Two upright guide rails lead the lift carriage of a palletizing robot, and each needs a straight bed on a welded 12 mm steel wall. The rail is 760 mm long and 34 mm wide, with M8 screws at 80 mm pitch starting 20 mm from its end; its underside must lie 35 mm in front of the wall. The carriage runs on two blocks per rail, 160 mm apart. Because the arm pulls beside the screw that drives the carriage, each block pulls or presses with up to 11 kN and pushes sideways with up to 6 kN. Both rails must be parallel. That makes 400 beds a year.

A 12 mm wall that has been welded is neither flat enough nor thick enough for a rail. The bed is a 760 mm length of S235 bar, sawn and welded on. Bed and shoulder are milled afterwards, with both bars in place, so the welding's distortion is cut away and the rails come out parallel.

The bar is 45 mm wide and its bed stands 35 mm from the wall. Along one side it keeps a shoulder 8 mm wide and 5 mm high. The rail is set against it, so a side push of 6 kN toward the shoulder goes into solid metal and does not rely on the screws' friction. The second bar is turned end for end, and its shoulder takes the push the other way.

Ten M8 threads, 18 mm deep, follow the rail's holes. S235 is enough here, since stiffness matters and not strength.

The model, in FreeCAD:

```python
"""Lift bar. x runs along the rail; z = 0 is the bed, and the wall's face lies at z = -35."""

from math import radians, tan

import FreeCAD as App
import Part
from FreeCAD import Vector


def row(count, pitch):
    return [(k - (count - 1) / 2) * pitch for k in range(count)]


Z = Vector(0, 0, 1)
PITCH = {3: 0.5, 4: 0.7, 5: 0.8, 6: 1, 8: 1.25, 10: 1.5, 12: 1.75, 16: 2}  # ISO 261
RAIL = 760
RAIL_PITCH = 80
BAR_H = 35
BAR_SIDES = (-20, 25)


def tap(shape, points, m, depth):
    """Blind threads, drilled three pitches deeper."""
    core, floor = (m - PITCH[m]) / 2, -depth - 3 * PITCH[m]
    tools = []
    for point in points:
        thread = Part.makeCylinder(m / 2, depth, point, -Z)
        drill = Part.makeCylinder(core, -depth - floor, point - Z * depth, -Z)
        tip = Part.makeCone(core, 0, core * tan(radians(31)), point + Z * floor, -Z)
        tools.append(thread.multiFuse([drill, tip]))
    return shape.cut(tools)


def rail_screws(rail):
    return [Vector(x, 0, 0) for x in row(rail // RAIL_PITCH + 1, RAIL_PITCH)]


inner, outer = BAR_SIDES
corners = [(inner, -BAR_H), (outer, -BAR_H), (outer, 5), (17, 5), (17, 0), (inner, 0), (inner, -BAR_H)]
profile = Part.Face(Part.makePolygon([Vector(-RAIL / 2, y, z) for y, z in corners]))
bar = profile.extrude(Vector(RAIL, 0, 0))
bar = tap(bar, rail_screws(RAIL), 8, 18)

result = bar
Part.show(result)
```
